On a laboratory diaphragm pump the user sets the vacuum by turning this stem by hand, which lets air bleed in past a valve seat. The seat is the sharp edge of a 3.2 mm hole that goes on 10.5 mm below it; all heights are taken from that edge. Above it the sleeve has a 5.3 mm bore with 2.5 mm side vents centred at 4.4 mm, then an M6 × 0.75 thread from 5.5 mm up to its top face at 16 mm. A spring of 12.6 mm outside diameter stands on the sleeve at 11 mm and must push the stem outward, so that the setting does not creep; it gives 21 N when 7.5 mm long and is slack at 15 mm. The stem must still be held when the spring goes slack, yet unscrew for cleaning. A gauge leaves 15 mm of room round the axis. The yearly need is 10,000.

Fine setting by hand calls for a small change of opening per turn. The stem ends in a slender cone, 8° to its axis, so one turn of 0.75 mm opens a gap of 0.75 × tan 8° = 0.1 mm all round, or about 1 mm². The cone runs from 1.8 to 4 mm diameter, and its tip leaves the seat only after 6.6 turns.

Thread, cone and knob are turned in one piece from free-cutting brass and nickel plated, which keeps the cone true to the thread. Above the cone a 4 mm shank passes the vents and leaves air a ring 0.65 mm wide in the bore.

The knob's underside lies 18.5 mm above the seat. That presses the spring to 7.5 mm when closed and leaves 2.5 mm over the sleeve, so the cone always seats first. The thread starts at 6.5 mm: 9.5 mm is engaged when closed, and 2 mm still holds when the spring goes slack at ten turns. The knob is 17 mm across, so it covers the spring and is easy to grip.

The part in build123d (millimetres):

```python
"""Regulator stem. The seat's edge lies at z = 4, so each z is 4 mm more than the height above the seat."""

from math import radians, tan
from build123d import *

M6_FINE = (6, 0.75, 5.3)
KNOB_Z = 22.5
KNOB_D = 17
KNOB_H = 6
SEAT_Z = 4
SEAT_D = 3.2
NEEDLE_D = 4
NEEDLE_TIP = 1.8
NEEDLE_ANGLE = 8
STEM_THREAD = (10.5, 21)


def slope(degrees):
    return tan(radians(degrees))


def turned(*points):
    """The solid that an outline of (radius, z) sweeps round z."""
    with BuildPart() as solid:
        with BuildSketch(Plane.XZ):
            Polygon(*points, align=None)
        revolve(axis=Axis.Z)
    return solid.part


KNOB = [(KNOB_D / 2 - 0.6, KNOB_Z), (KNOB_D / 2, KNOB_Z + 0.6), (KNOB_D / 2, KNOB_Z + KNOB_H - 0.6), (KNOB_D / 2 - 0.6, KNOB_Z + KNOB_H), (0, KNOB_Z + KNOB_H)]
THREAD_START = [(M6_FINE[0] / 2 - 0.5, STEM_THREAD[0]), (M6_FINE[0] / 2, STEM_THREAD[0] + 0.5)]
NEEDLE = [*[(d / 2, SEAT_Z + (d - SEAT_D) / 2 / slope(NEEDLE_ANGLE)) for d in (NEEDLE_TIP, NEEDLE_D)], (NEEDLE_D / 2, STEM_THREAD[0] - 0.5), THREAD_START[1], (M6_FINE[0] / 2, KNOB_Z)]

result = turned((0, NEEDLE[0][1]), *NEEDLE, *KNOB)
```
